- Purpose: flexible wipers on the floor roller of a robot vacuum cleaner. They flick dirt rearward into the intake and toward its middle.
- Core: ABS, 22 mm across, free for 69.3 mm each way from its middle, then 28 mm flanges.
- Two bristle strips lie opposite each other on the core, 66.5 mm each way from the middle. Their feet zigzag within 9.3 mm of their centre planes, the middle trailing the ends; the wipers go between them.
- Floor: 19.5 mm from the axis. Housing: radius 21 mm.
- Two fixed 1 mm wires cross below the roller, 24 mm each side of the middle, 17.1 mm from the axis at their nearest.
- Motion: 1,300 rpm, the underside moving rearward; 0.04 N·m, 0.15 N·m in a jam.
- Hair, grit, carpet. 50,000 a year.

Soft blades must stay on a core that jams with 0.15 N·m, which is 14 N at its surface. They are TPE, moulded over the ABS core in one shot. Each blade stands on a foot 4.4 mm wide and 1.2 mm high, and a ring at each end joins the two, so that no blade end can start to peel.

The blades stand opposite each other, so a mould parted along the axis draws both. They taper from about 1.4 mm at the core to 1.1 mm at the tip, which gives draft and a flexible edge. At 19.3 mm radius they just clear a hard floor and beat carpet.

In plan each blade is a V whose middle trails its ends by 10 mm. The ends meet the dirt first and push it inward. Notches 4 mm wide, down to radius 16.4 mm, pass the fixed wires with 0.7 mm to spare. The rings start 0.3 mm beyond the bristle strips.

Blades and rings end 68.3 mm from the middle, which makes the rings 1.5 mm wide and leaves 1 mm before the core's flange for the steel that seals the mould on the core. Ending them at 69.0 mm would leave a steel fin of only 0.3 mm, which would not last.

The model, in FreeCAD:

```python
"""Roller blades. Two soft V-shaped blades that sweep the dirt to the middle, joined by a ring at each end; moulded onto the core.

The roller's axis is Y, with its middle at Y = -2.5; the robot's rear is toward +X, the floor at Z = -19.5."""

import math
import FreeCAD as App
import Part
from FreeCAD import Vector

LEFT, RIGHT = SIDES = (-1, 1)
BRISTLE_R = 19.5
CORE_R = 11.0
MOUTH_Y = -2.5
TROUGH_R = 21.0
WIRES = [MOUTH_Y + side * 24 for side in SIDES]
BLADE_R = 19.3
BLADE_LEAN = 5.0
BLADE_NOTCH = (4.0, 16.4)
ROW_HALF = 66.5
ROW_FOOT = 1.2

reach = ROW_HALF + 1.8  # leaves 1 mm before the core's flange, for the steel that seals the mould


def profile(points):
    return Part.Face(Part.makePolygon(points + points[:1]))


def vees(half, angle):
    """The upper and the lower V-shaped wall, from the roller's axis out; all their sides narrow by the draft angle."""
    inset = BRISTLE_R * math.tan(math.radians(angle))
    top = half - inset * math.hypot(2 * BLADE_LEAN, reach) / reach
    section = profile([
        Vector(BLADE_LEAN - half, MOUTH_Y, 0),
        Vector(BLADE_LEAN + half, MOUTH_Y, 0),
        Vector(BLADE_LEAN + top, MOUTH_Y, BRISTLE_R),
        Vector(BLADE_LEAN - top, MOUTH_Y, BRISTLE_R),
    ])
    # the arms run past the ends, which are then cut to their draft
    left, right = [section.extrude(Vector(-2 * BLADE_LEAN, side * reach, 0) * 1.1) for side in SIDES]
    ends = profile([
        Vector(-BRISTLE_R, MOUTH_Y - reach, 0),
        Vector(-BRISTLE_R, MOUTH_Y + reach, 0),
        Vector(-BRISTLE_R, MOUTH_Y + reach - inset, BRISTLE_R),
        Vector(-BRISTLE_R, MOUTH_Y - reach + inset, BRISTLE_R),
    ]).extrude(Vector(2 * BRISTLE_R, 0, 0))
    upper = left.fuse(right).common(ends).removeSplitter()
    return [upper, upper.rotated(Vector(0, 0, 0), Vector(0, 1, 0), 180)]


def sleeve(r0, r1, y0, y1):
    """A tube about the roller's axis, its seam toward +X, clear of the blades; y0 and y1 count from the roller's middle."""
    tube = Part.makeCylinder(r1, y1 - y0).cut(Part.makeCylinder(r0, y1 - y0))
    place = App.Placement(Vector(0, MOUTH_Y + y0, 0), App.Rotation(Vector(1, 0, 0), -90))
    return tube.transformed(place.toMatrix())


# the feet of the blades and the rings at the ends, as one layer on the core
slabs = []
for end in SIDES:
    y0, y1 = sorted((end * (ROW_HALF + 0.3), end * (reach + 1)))
    slabs.append(Part.makeBox(2 * TROUGH_R, y1 - y0, 2 * TROUGH_R, Vector(-TROUGH_R, MOUTH_Y + y0, -TROUGH_R)))
upper, lower = vees(2.2, 0)
layer = upper.multiFuse([lower] + slabs).removeSplitter()
feet = layer.common(sleeve(CORE_R, CORE_R + ROW_FOOT, -reach, reach))

# the blades start halfway down their feet
tube = sleeve(CORE_R + ROW_FOOT / 2, BLADE_R, -reach, reach)
walls = []
for wall in vees(0.9, 1):
    wall = wall.common(tube)
    for y in WIRES:
        wall = wall.cut(sleeve(BLADE_NOTCH[1], TROUGH_R, y - MOUTH_Y - BLADE_NOTCH[0] / 2, y - MOUTH_Y + BLADE_NOTCH[0] / 2))
    walls.append(wall)

result = feet.multiFuse(walls).removeSplitter()
Part.show(result)
```
